When the 260 kg robot is lifted off its trolley, it stands on four feet. Please design the foot.

It fits under a 14 mm plastic plinth, and above that is a 12 mm aluminium floor plate with an M8 thread. Take that thread's axis as the datum. The plinth's edges are 46 mm away to the outer side and 73 mm to the nearer end. An opening in the plinth begins 63 mm to the inner side and has to stay clear.

The plinth should stay at least 20 mm off wet ground. On an uneven floor two feet may carry the whole weight, so count on 1.3 kN each. Nothing metal may touch the floor. We build 200 feet a year.

Acetal takes up little water and slides without marking a floor, and a block of it needs only a saw and a mill. The foot is 46 x 120 mm, which stays inside the plinth's edge and clear of the opening, and 27 mm high.

Its sole keeps about 5,350 mm² after the screw's recess, so 1.3 kN presses with only 0.24 MPa.

One M8 screw holds it from below. The head sits in a bore 11 mm deep, 3 mm above the sole, so the metal stays off the floor. With 16 mm of foot and 14 mm of plinth under the head, an M8 x 40 reaches 10 mm into the floor plate. The upright corners are rounded to 4 mm.

The model, in build123d:

```python
"""Foot."""

from build123d import *

CLEARANCE = {3: 3.4, 4: 4.5, 5: 5.5, 6: 6.6, 8: 9, 10: 11, 12: 13.5}
CAP_HEAD = {3: 5.5, 4: 7, 5: 8.5, 6: 10, 8: 13, 10: 16}
DOWN = (Align.CENTER, Align.CENTER, Align.MAX)


def outline(points, plane=Plane.XY):
    """A closed sketch through points; a third number breaks that corner, by a chamfer or, if negative, a radius."""
    points = [p for k, p in enumerate(points) if p[:2] != points[k - 1][:2]]
    if sum(a[0] * b[1] - b[0] * a[1] for a, b in zip(points, points[1:] + points[:1])) < 0:
        points = points[::-1]
    with BuildSketch(plane) as sketch:
        Polygon(*(p[:2] for p in points), align=None)
        for x, y, size in (p for p in points if len(p) > 2 and p[2]):
            corner = sketch.vertices().sort_by_distance((x, y, 0))[0]
            chamfer(corner, size) if size > 0 else fillet(corner, -size)
    return sketch.sketch


def panel(x0, x1, y0, y1, corner=0, plane=Plane.XY):
    return outline([(x0, y0, corner), (x1, y0, corner), (x1, y1, corner), (x0, y1, corner)], plane)


def spot(point, out=(0, 0, 1)):
    """A place on a face: its z points out of the material."""
    return Plane(point, z_dir=out).location


def drill(places, d, depth):
    with Locations(*places):
        Cylinder(d / 2, depth, align=DOWN, mode=Mode.SUBTRACT)


def counterbore(places, m, head_depth, depth):
    drill(places, CLEARANCE[m], depth)
    drill(places, CAP_HEAD[m] + 1, head_depth)


def on_underside(points, z):
    return [spot((x, y, z), (0, 0, -1)) for x, y in points]


FOOT = (46, 120, 27)

with BuildPart() as foot:
    extrude(panel(-FOOT[0] / 2, FOOT[0] / 2, -FOOT[1] / 2, FOOT[1] / 2, -4), -FOOT[2])
    counterbore(on_underside([(0, 0)], -FOOT[2]), 8, 11, FOOT[2])

result = foot.part
```
